Pages to be stapled are pushed up against a fence at the left edge of a steel table. Please design the length of fence behind the stapler.

Work from the table's top edge, its outer side face and the stapler's centreline. The fence's page face must stand 5 mm outside the side face. It should guide blocks up to 18 mm thick, from near the stapler to at least 250 mm behind its centreline. The stapler's cradle reaches 43.5 mm from that line.

The side is 1.5 mm steel and runs 83 mm down. It has nut holes 76, 104 and 180 mm behind the centreline, 40 to 46 mm down, and a slot from 175 to 192 mm, about 22 mm down.

Hands push pages against it with about 20 N. The operator takes it off without tools when large covers are made. Annual need: 200.

Magnets suit a fence that comes off by hand, and 5 mm thick ones set the page face at its distance by themselves. The wall is 2 mm DC01 steel, which they also grip, laser cut, bent and powder coated.

It stands 35 mm above the table, well over an 18 mm block, and reaches 24 mm below the edge. It runs from 45 to 270 mm behind the stapler's centreline. The end near the stapler is bent 45° away from the pages, so that they do not catch on an edge.

Pages push above the magnets and try to tip the wall. With only two 20 mm magnets, 13 mm down, it would tip about their lower rims, with a 10 mm lever. A tongue, 28 mm wide, carries a third magnet 48 mm down. The upper two then hold with a 45 mm lever. All three places miss the holes in the side.

CAD program (FreeCAD, mm):

```python
"""Rear wall.

Origin on the page face, 5 mm outside the table's side face, 55 mm behind the stapler's
centreline and 5.5 mm above the table's top; x toward the table, y to the rear, z up.
WALL_Z, the origin's height, and the heights in WALL_MAGNETS are taken from the floor,
120 mm below the table's top; the first number of each magnet is its y.
"""

import math

import FreeCAD as App
import Part
from FreeCAD import Vector

WALL_T = 2
WALL_Z = 125.5
WALL_H = 59
REAR_WALL = 215
WALL_MAGNETS = [(28, 107), (160, 107), (92, 72)]


def edges_at(shape, *midpoints):
    return [e for e in shape.Edges if any(e.CenterOfMass.distanceToPoint(p) < 0.01 for p in midpoints)]


def make_wall(length):
    # Bent sheet, with inside radius WALL_T
    inner = (-WALL_T, WALL_T * math.tan(math.radians(22.5)))
    d = WALL_T * math.sqrt(0.5)
    outline = [(0, length), (0, 0), (-10, -10), (-10 - d, -10 + d), inner, (-WALL_T, length)]
    points = [Vector(x, y, -WALL_H / 2) for x, y in outline]
    wall = Part.Face(Part.makePolygon(points + points[:1])).extrude(Vector(0, 0, WALL_H))
    wall = wall.makeFillet(2 * WALL_T, edges_at(wall, Vector(0, 0, 0)))
    wall = wall.makeFillet(WALL_T, edges_at(wall, Vector(*inner, 0)))
    ends = [(-WALL_T / 2, length), (-10 - d / 2, -10 + d / 2)]
    corners = [Vector(x, y, z) for x, y in ends for z in (-WALL_H / 2, WALL_H / 2)]
    wall = wall.makeFillet(3, edges_at(wall, *corners))

    y, low = WALL_MAGNETS[2][0], WALL_MAGNETS[2][1] - WALL_Z - 12  # a tongue for the low magnet, against tipping
    tongue = Part.makeBox(WALL_T, 28, -low, Vector(-WALL_T, y - 14, low))
    corners = [Vector(-WALL_T / 2, y - 14, low), Vector(-WALL_T / 2, y + 14, low)]
    tongue = tongue.makeFillet(10, edges_at(tongue, *corners))
    return wall.fuse(tongue).removeSplitter()


result = make_wall(REAR_WALL)
Part.show(result)
```
